Design a robot's forearm. Its long axis is x, from the elbow axis; z is up.

- Root, x 113: the turning flange has a Ø70 pilot 4 mm long and twelve M3 on Ø84. Ten cables and air lines enter through it.
- Wrist: swings about x 430, ±120°. Its hub is 78 wide, and its rear sweeps a radius of 78.
- Wrist reducer (right): Ø80 flange, twelve M3 on Ø74, bearing at 46 from mid-plane, Ø68 lip seal. Idle stub (left): same flange and place but only six M3, Ø68 bore.
- Wrist motor: 40 mm frame, across the arm at x 295, on a 76 × 44 plate on the right.
- On top: a 92 × 40 socket plate centred at x 238, and four M5 air fittings.
- Each side takes a cover, radius 47 at the wrist and 36 at x 232.
- Also on the left: a cable strap at x 362, on two M3 28 mm apart, and a gauge key that sets the wrist's zero, in a 4 mm notch in the tine's tip.

Worst loads are 178 N m bending and 73 N m twist. Hosed down; 400 a year.

A tube that opens into a fork, full of cables, is a job for sand casting. It is A356, cast round two cores, one for the room and one for the fork's gap.

The root is Ø92, just wide enough for the screws on Ø84, and bored Ø70 for the pilot. Toward the wrist the section widens to hold the motor.

The tines' inner faces are 80 mm apart, 1 mm from the hub on each side. They are machined by a disc cutter that goes in through the Ø68 bores. Each tine is 12 mm thick, with 6 mm behind the reducer's flange for the through-tapped M3. The gap ends at x 348, 82 mm from the wrist axis, so the wrist's rear passes with about 4 mm to spare.

The cover lands lie at 52 mm from mid-plane. Pockets 6 mm deep inside them take the motor plate on the right and cables on the left. The socket plate and air fittings get flat lands on top.

The part in CadQuery (millimetres):

```python
"""Forearm."""

import math
import cadquery as cq

FOREARM_LENGTH = 430
STOCK = 2  # on cast faces that are machined
DRAFT = math.tan(math.radians(1.5))
LEAD = 0.5  # lead-in chamfer
PITCH = {3: 0.5, 5: 0.8}
POINT = 140  # drill point
RUN_OUT = 14  # of a notch
MARK = 4
GEAR_D = 80  # the flange of gear 5
OUTER_PCD = {4: 84, 5: 74}
OUTER_COUNT = 12
BELT_CENTRES = 135
IDLER_BORE = 68
FOREARM_X, FOREARM_PILOT = 113, 70
FOREARM_ROWS = [(108, -46, 46, 46, 2), (150, -45.5, 45.5, 47.5, 2.15), (190, -45.5, 45.5, 53, 2.8), (230, -46, 46, 60, 4.2), (280, -46.5, 46.5, 63, 6),
                (360, -47.5, 47.5, 64, 8), (FOREARM_LENGTH, -49.5, 49.5, 64, 8)]
FOREARM_ROOM = [(124, -40.5, 40.5, 41, 2), (170, -40.5, 40.5, 44, 2.4), (230, -40.5, 40.5, 40, 4), (342, -41.5, 41.5, 39.5, 5)]
FORK_IN, FORK_SEAT, FORK_LAND, FORK_ROOT = 40, 46, 52, 348
FORK_CAST, FORK_PAD = 41, 48  # the tines' inner faces as cast, and the radius of the machined pad on each
COVER_R = 47
FORE_POCKET = [(FOREARM_LENGTH, 0, 40.5), (246, 0, 30)]
MOTOR_POCKET = [(345, 0, 35), FORE_POCKET[1]]  # on the near side it stops short of the gear's seat
FORE_SCREWS = [(x, s * z) for x, z in ((280, 35.3), (358, 39.6), (432, 43.5)) for s in (-1, 1)] + [(204, 0)]
J5_MOTOR_X = FOREARM_LENGTH - BELT_CENTRES
J5_PLATE_SCREWS = [(J5_MOTOR_X + x, z) for x in (-31, 31) for z in (-14, 14)]
PORT_X = 238
PORT_LENGTH = 92
PORT_WIDTH = 40
PORT_Z = 45.5
PORT_SCREWS = [(PORT_X + x, y) for x in (-40.5, 40.5) for y in (-15, 15)]
AIR_PORTS, AIR_Z = [(222 + 12 * k, -29) for k in range(4)], 41
NEAR, FAR = -1, 1
TOP = cq.Plane.named("XY")


def flank(side, x=0, z=0):
    """The plane that looks at a link from one side; heights are |y|."""
    return cq.Plane((x, 0, z), (-side, 0, 0), (0, side, 0))


def end(way, z=0):
    """The plane that looks at a link from its front (1) or rear (-1); heights are way * x."""
    return cq.Plane((0, 0, z), (0, way, 0), (way, 0, 0))


def seen(side, items):
    """Side-view spots or circles as they lie in that side's plane."""
    return [(-side * x, *rest) for x, *rest in items][::-side]


def polar(pcd, count, start=0, at=(0, 0)):
    angles = [math.radians(start + 360 * k / count) for k in range(count)]
    return [(at[0] + pcd / 2 * math.cos(a), at[1] + pcd / 2 * math.sin(a)) for a in angles]


def outer_bolts(j, at=(0, 0)):
    """The screws of gear j's flange: 4 turns the forearm, 5 swings the wrist."""
    return polar(OUTER_PCD[j], OUTER_COUNT, 180 / OUTER_COUNT, at)


def stub_bolts(j, at=(0, 0)):
    return polar(OUTER_PCD[j], 6, 0, at)


def rounded(w, h, r, x=0, y=0):
    """A rectangle with round corners, as circles for outline()."""
    return [(x + i * (w / 2 - r), y + k * (h / 2 - r), r) for i, k in ((1, -1), (1, 1), (-1, 1), (-1, -1))]


def outline(circles, at, height, inset=0):
    """The taut line round circles (x, y, r), counter-clockwise, at a height above a plane."""
    work = cq.Workplane(at).workplane(offset=height)
    circles = [(cq.Vector(x, y), r - inset) for x, y, r in circles]
    if len(circles) == 1:
        centre, r = circles[0]
        return work.moveTo(centre.x, centre.y).circle(r)
    runs = []
    for (a, ra), (b, rb) in zip(circles, circles[1:] + circles[:1]):
        way = math.atan2((b - a).y, (b - a).x) + math.asin((ra - rb) / (b - a).Length)
        out = cq.Vector(math.sin(way), -math.cos(way))
        runs.append((a + out * ra, b + out * rb))
    work = work.moveTo(runs[0][0].x, runs[0][0].y)
    for (_, q), (then, _) in zip(runs, runs[1:] + runs[:1]):
        work = work.lineTo(q.x, q.y).tangentArcPoint(then, relative=False)
    return work.close()


def prism(circles, low, high, at=TOP):
    return outline(circles, at, low).extrude(high - low).solids().val()


def tapered(circles, levels, at=TOP):
    """A ruled loft of one outline through levels (height, inset)."""
    return cq.Solid.makeLoft([outline(circles, at, z, inset).val() for z, inset in levels], True)


def ridged(x0, x1, z0, z1, half):
    """A block with draft to both sides of y = 0, of the given size at its sides."""
    def frame(y, more):
        return cq.Wire.makePolygon(
            [cq.Vector(x0 - more, y, z0 - more), cq.Vector(x1 + more, y, z0 - more), cq.Vector(x1 + more, y, z1 + more), cq.Vector(x0 - more, y, z1 + more)],
            close=True)
    return cq.Solid.makeLoft([frame(-half, 0), frame(0, half * DRAFT), frame(half, 0)], True)


def spun(profile, at=TOP, spot=(0, 0)):
    """A solid of revolution from points (r, height)."""
    solid = cq.Workplane("XZ").polyline(profile).close().revolve(360, (0, 0, 0), (0, 1, 0)).solids().val()
    return solid.moved(at.location * cq.Location((spot[0], spot[1], 0)))


def section(low, high, half, n, slope):
    """A full oval in XY, low to high along y and half wide; both flanks lean in from x = 0 by slope."""
    mid, rise, edges = (low + high) / 2, (high - low) / 2, []
    lean = min(slope * half, 0.6 * rise)
    turns = [k * math.pi / 400 for k in range(401)]
    for way in (1, -1):
        outs = [abs(math.sin(t)) ** (2 / n) if 0 < k < 400 else 0 for k, t in enumerate(turns)]
        fine = [cq.Vector(way * half * r, mid + (rise - lean * r) * math.copysign(abs(math.cos(t)) ** (2 / n), math.cos(t))) for t, r in zip(turns, outs)]
        run = [0]
        for a, b in zip(fine, fine[1:]):
            run.append(run[-1] + (b - a).Length)
        points = [fine[0]]
        for k in range(1, 14):
            s = run[-1] * k / 14
            i = max(i for i, length in enumerate(run) if length <= s)
            points.append(fine[i] + (fine[i + 1] - fine[i]) * ((s - run[i]) / (run[i + 1] - run[i])))
        points.append(fine[-1])
        ends = [cq.Vector(k * way * half, -lean).normalized() * (run[-1] / 14) for k in (1, -1)]
        edges.append(cq.Edge.makeSpline(points, tangents=ends, parameters=list(range(15)), scale=False))
    return cq.Wire.assembleEdges(edges)


def even(rows, count):
    """Rows at even steps, on curves that pass through the given ones and never overshoot them."""
    steps = [math.hypot(b[0] - a[0], max(abs(v - u) for u, v in zip(a[1:4], b[1:4]))) for a, b in zip(rows, rows[1:])]
    rates = [[(v - u) / h for u, v in zip(a, b)] for a, b, h in zip(rows, rows[1:], steps)]
    slopes = [rates[0], *([2 * p * q / (p + q) if p * q > 0 else 0 for p, q in zip(a, b)] for a, b in zip(rates, rates[1:])), rates[-1]]
    out = []
    for i in range(count):
        s, k = i * sum(steps) / (count - 1), 0
        while k < len(steps) - 1 and s > steps[k]:
            s, k = s - steps[k], k + 1
        t, h = s / steps[k], steps[k]
        out.append([(1 + 2 * t) * (1 - t) ** 2 * a + t * (1 - t) ** 2 * h * p + t * t * (3 - 2 * t) * b + t * t * (t - 1) * h * q
                    for a, b, p, q in zip(rows[k], rows[k + 1], slopes[k], slopes[k + 1])])
    return out


def flowing(rows, at, count):
    """A smooth solid through rows (height, low, high, half width, fullness)."""
    return cq.Solid.makeLoft([section(*r[1:], DRAFT).moved(at.location * cq.Location((0, 0, r[0]))) for r in even(rows, count)])


def bore(d, z, top, at, spot=(0, 0)):
    """A fit, chamfered at its top."""
    r = d / 2
    return spun([(0, z), (r, z), (r, top - LEAD), (r + LEAD + 0.1, top + 0.1), (0, top + 0.1)], at, spot)


def tapped(d, top, depth, spots, at):
    """Threaded holes; the drill goes past the thread."""
    r, core, under = d / 2, round(d - PITCH[d] + 0.01, 1) / 2, 2.5 * PITCH[d]
    low = top - depth
    profile = [(0, low - under - core / math.tan(math.radians(POINT / 2))), (core, low - under), (core, low), (r, low), (r, top + 0.5), (0, top + 0.5)]
    return [spun(profile, at, spot) for spot in spots]


def through(d, top, thickness, spots, at):
    """A hole tapped right through."""
    return tapped(d, top, thickness + 2 * PITCH[d], spots, at)


def tine_pad(cast, face, r, at):
    """Stock on the inside of a tine; what the cut leaves of its slope leads the hub in."""
    return spun([(0, face - STOCK), (r - 4, face - STOCK), (r, cast), (r, cast + 1), (0, cast + 1)], at)


def group(solids):
    return cq.Workplane("XY").newObject(solids)


PORT_WINDOW = rounded(78, 20, 9.9, PORT_X, 0)
FORE_SADDLE_X = 362

# The outer form
x, _, r, half, n = FOREARM_ROWS[-1]
nose = [(x + r * math.sqrt(1 - f * f), -r * f, r * f, half, n) for f in (0.97, 0.9, 0.8, 0.65, 0.5, 0.35, 0.2, 0.1)]
root_x = FOREARM_X - 1.5
root = (
    cq.Workplane("XY")
    .polyline([(root_x, -70), (600, -70), (600, 70), (root_x, 70), (root_x - 70 * DRAFT, 0)])
    .close()
    .extrude(200, both=True)
)
port_pad = prism(rounded(PORT_LENGTH + 4, PORT_WIDTH + 4, 7, PORT_X, 0), 34, PORT_Z + 3)
form = (
    group([flowing(FOREARM_ROWS + nose, end(1), 40)])
    .intersect(root)
    .intersect(cq.Workplane("XY").box(500, 2 * (FORK_LAND + 1.5), 120, centered=(False, True, True)))
    .union(group([port_pad]).intersect(ridged(PORT_X - 46, PORT_X + 46, 36, PORT_Z + 1.6, 24)))
    .union(tapered(rounded(14, 8, 2, 321, 46), [(-6, 0.4), (0, 0), (6, 0.4)], cq.Plane.named("XZ")))  # pad for a clip of the tool's hoses
    .cut(group([
        tapered(seen(side, pocket), [(FORK_SEAT + 1.5, STOCK), (FORK_LAND + 2, 1.5)], flank(side))
        for side, pocket in ((NEAR, MOTOR_POCKET), (NEAR, [(FOREARM_LENGTH, 0, GEAR_D / 2)]), (FAR, FORE_POCKET))
    ]))
)

# The room inside, with its windows
core = (
    group([flowing(FOREARM_ROOM, end(1), 12)])
    .union(spun([(0, 84), (FOREARM_PILOT / 2 - STOCK, 86), (FOREARM_PILOT / 2 - STOCK, 130), (0, 130)], end(1)))
    .union(group([prism(PORT_WINDOW, 30, 70)]).intersect(ridged(PORT_X - 60, PORT_X + 60, 20, 64, 12)))
    .union(tapered(rounded(46, 56, 5, J5_MOTOR_X, 0), [(30, 0), (FORK_LAND + 1.5, 0), (72, 1.5)], flank(NEAR)))
    .union(tapered(seen(FAR, rounded(100, 54, 14, 286, 0)), [(30, 0), (FORK_LAND + 1.5, 0), (72, 1.5)], flank(FAR)))
)

# The gap between the tines
gap = group([prism(rounded(170, 2 * FORK_CAST, 14, FORK_ROOT + 85, 0), -80, 80)]).intersect(ridged(FORK_ROOT - 5, 495, -68, 68, FORK_CAST + 1))
for side in (NEAR, FAR):
    hub = flank(side, FOREARM_LENGTH)
    hub_r = IDLER_BORE / 2 - STOCK
    gap = gap.cut(tine_pad(FORK_CAST, FORK_IN, FORK_PAD, hub)).union(spun([(0, 30), (hub_r, 30), (hub_r - 1.5, 72), (0, 72)], hub))

forearm = form.cut(core).cut(gap)

# Near and far tine
for side in (NEAR, FAR):
    at = flank(side)
    spot = (-side * FOREARM_LENGTH, 0)
    cuts = [
        prism(seen(side, [(FOREARM_LENGTH, 0, 62), (200, 0, 56)]), FORK_LAND, FORK_LAND + 3, at),  # cover land
        prism(seen(side, MOTOR_POCKET if side == NEAR else FORE_POCKET), FORK_SEAT, FORK_LAND, at),
        spun([(0, FORK_IN - 6), (FORK_PAD + 2, FORK_IN - 6), (FORK_PAD + 2, FORK_IN), (0, FORK_IN)], at, spot),  # inner face
        *tapped(3, FORK_LAND, 6, seen(side, FORE_SCREWS), at),  # cover screws
        bore(IDLER_BORE, FORK_IN - STOCK - 1, FORK_SEAT, at, spot),
        *through(3, FORK_SEAT, FORK_SEAT - FORK_IN, outer_bolts(5, spot) if side == NEAR else stub_bolts(5, spot), at),
    ]
    if side == NEAR:
        cuts += [bore(GEAR_D, FORK_SEAT, FORK_LAND, at, spot),  # flange seat
                 *through(3, FORK_SEAT, 7, J5_PLATE_SCREWS, at)]  # motor plate screws
    else:  # the stub's flange lies free in the cable pocket
        mark_x = spot[0] - COVER_R - 2.7
        cuts += [*through(3, FORK_SEAT, 6, seen(side, [(FORE_SADDLE_X, z) for z in (-14, 14)]), at),  # saddle screws
                 prism([(mark_x, 0, MARK / 2), (mark_x - RUN_OUT, 0, MARK / 2)], FORK_IN, FORK_LAND, at)]  # zero mark
    forearm = forearm.cut(group(cuts), clean=False)

# Root
forearm = forearm.cut(group([
    prism([(0, 0, 52)], -FOREARM_X, 5 - FOREARM_X, end(-1)),
    bore(FOREARM_PILOT, -FOREARM_X - 13, -FOREARM_X, end(-1)),
    *tapped(3, -FOREARM_X, 7.5, outer_bolts(4), end(-1)),  # gear screws
]), clean=False)

# Top
forearm = forearm.cut(group([
    prism(rounded(PORT_LENGTH + 12, PORT_WIDTH + 12, 8, PORT_X, 0), PORT_Z, PORT_Z + 3),  # port land
    prism(rounded(52, 22, 6.5, AIR_PORTS[0][0] + 18, -34), AIR_Z, PORT_Z + 1),  # air port land
    *through(3, PORT_Z, 8, PORT_SCREWS, TOP),
    *through(5, AIR_Z, 7, AIR_PORTS, TOP),
]), clean=False)

result = forearm
```
